Two fixed upright rails guide the moving frame of a lifting mast. Design one rail to serve on either side.

Heights are from its foot, depths outward from the moving frame's back.
- Rollers: 107.4 mm diameter, at depth 5 to 29 mm. The lower pair's axis travels from 97 to 1,697 mm, the upper's from 557 to 2,157 mm. Each pushes fore or aft with up to 13 kN.
- Bronze pads on the roller axes end at depth 36.5 mm and need a face to run on, with 0.5 mm play.
- Bending: 7.1 kN m, fore and aft.
- A stop block hangs on two M12 screws at 2,230 mm, 76 mm apart.
- Only the left rail, seen from the front, carries switches and a cable clip. The M12 x 1 switches sit at 85 and 2,169 mm, 36 mm behind the roller axis; the clip needs M6 in the rail's front face at 1,629 mm, depth 31 mm.
- Room: a cylinder begins at depth 79 mm, parts pass 78 mm behind the roller axis, and the moving head comes down to 2,252 mm.
- Cross members are welded on.
- 600 a year.

Rollers that push both ways, with a pad running between them, call for a channel. Rolled mast channel in S355 has the tracks already, so the rail is only sawn to 2,247 mm, drilled and tapped. Milled tracks would add cost over more than two metres.

The section is 136 x 48 mm with 14 mm walls. The flanges stand 108 mm apart and give the rollers 0.6 mm of play. The web's inner face lies at depth 37 mm, where the pads need it, and the flange tips stay 3 mm off the moving frame.

With a section modulus of 95,500 mm3, 7.1 kN m makes 74 MPa.

One piece fits left and right: turned half round for the left, it brings the clip's thread to the front. The switch threads are repeated on both sides of the roller axis, so either rail can take the switches; the right one's stay empty. The clip's M6 thread is blind, 9.5 mm deep, so it doesn't break into the track. Tracks stay free of powder.

The model, in CadQuery:

```python
"""Outer rail, as it stands on the right. z counts from the ground, with the rail's foot at 113; x = 0 lies at depth 51, and y = 0 on the roller axis."""

import cadquery as cq

FLOOR_T = 20
FLOOR_Z = 78
FLOOR_TOP = FLOOR_Z + FLOOR_T
RAIL_Y = 410
RAIL_TRACK = 108
RAIL_H = 48
RAIL_WALL = 14
RAIL_W = RAIL_TRACK + 2 * RAIL_WALL
RAIL_MID, RAIL_BACK = RAIL_Y + RAIL_W / 2, RAIL_Y + RAIL_W
FOOT_T = 15
OUTER_Z = (FLOOR_TOP + FOOT_T, 2360)
STROKE = 1600  # of each stage
ROLLER_D = 107.4
ROLLER_Z = (210, 670)
STOP_BLOCK, STOP_SCREW_PITCH = (104, 32, 20), 76
STOP_Z = ROLLER_Z[1] + STROKE + ROLLER_D / 2
STOP_SCREW_Z = STOP_Z + STOP_BLOCK[1] / 2
OUTER_STOP_SCREW_Z = STOP_SCREW_Z + 3  # the cylinders end their stroke first
RAIL_CLIP = (20, 1742)
SWITCH_ROOM, SWITCH_BEYOND = 18, 12  # a mast switch's axis: from the rail's flange, past the end of its roller's travel
MAST_SWITCH_Y = RAIL_BACK - RAIL_WALL - SWITCH_ROOM
MAST_SWITCHES_Z = (ROLLER_Z[1] + STROKE + SWITCH_BEYOND, ROLLER_Z[0] - SWITCH_BEYOND)  # mast right up, mast down
SIDES = (-1, 1)
CLEAR = {3: 3.4, 4: 4.5, 5: 5.5, 6: 6.6, 8: 9, 10: 11, 12: 13.5, 16: 17.5}  # ISO 273, medium
PITCH = {3: 0.5, 4: 0.7, 5: 0.8, 6: 1, 8: 1.25, 10: 1.5, 12: 1.75, 14: 1.5, 16: 2, 18: 1.5}


def web_holes(d, spots):
    """Holes at (y, z) through the rail's back."""
    return cq.Workplane("YZ", origin=(-RAIL_WALL, 0, 0)).pushPoints(spots).circle(d / 2).extrude(RAIL_WALL)


def tapped(d, depth, plane):
    """A blind thread along the plane's normal, with the drilled end under it."""
    thread = cq.Workplane(plane).circle(d / 2).extrude(depth)
    drilled = cq.Workplane(plane).circle((d - PITCH[d]) / 2).extrude(depth + 2 * PITCH[d])
    return thread.union(drilled)


def rail(z0, z1, stop_z):
    """A rolled channel that opens toward -x; its back lies at x = 0."""
    half = RAIL_W / 2
    side = [(0, half), (-RAIL_H, half), (-RAIL_H, half - RAIL_WALL), (-RAIL_WALL, half - RAIL_WALL)]
    return (
        cq.Workplane("XY", origin=(0, 0, z0))
        .polyline([*side, *((x, -y) for x, y in side[::-1])])
        .close()
        .extrude(z1 - z0)
        .cut(web_holes(CLEAR[12], [(k * STOP_SCREW_PITCH / 2, stop_z) for k in SIDES]))
    )


channel = (
    rail(*OUTER_Z, OUTER_STOP_SCREW_Z)
    .cut(web_holes(12, [(k * (MAST_SWITCH_Y - RAIL_MID), z) for k in SIDES for z in MAST_SWITCHES_Z]))
    .cut(tapped(6, 9.5, cq.Plane.named("XZ", origin=(-RAIL_CLIP[0], RAIL_W / 2, RAIL_CLIP[1]))))
)

result = channel
```
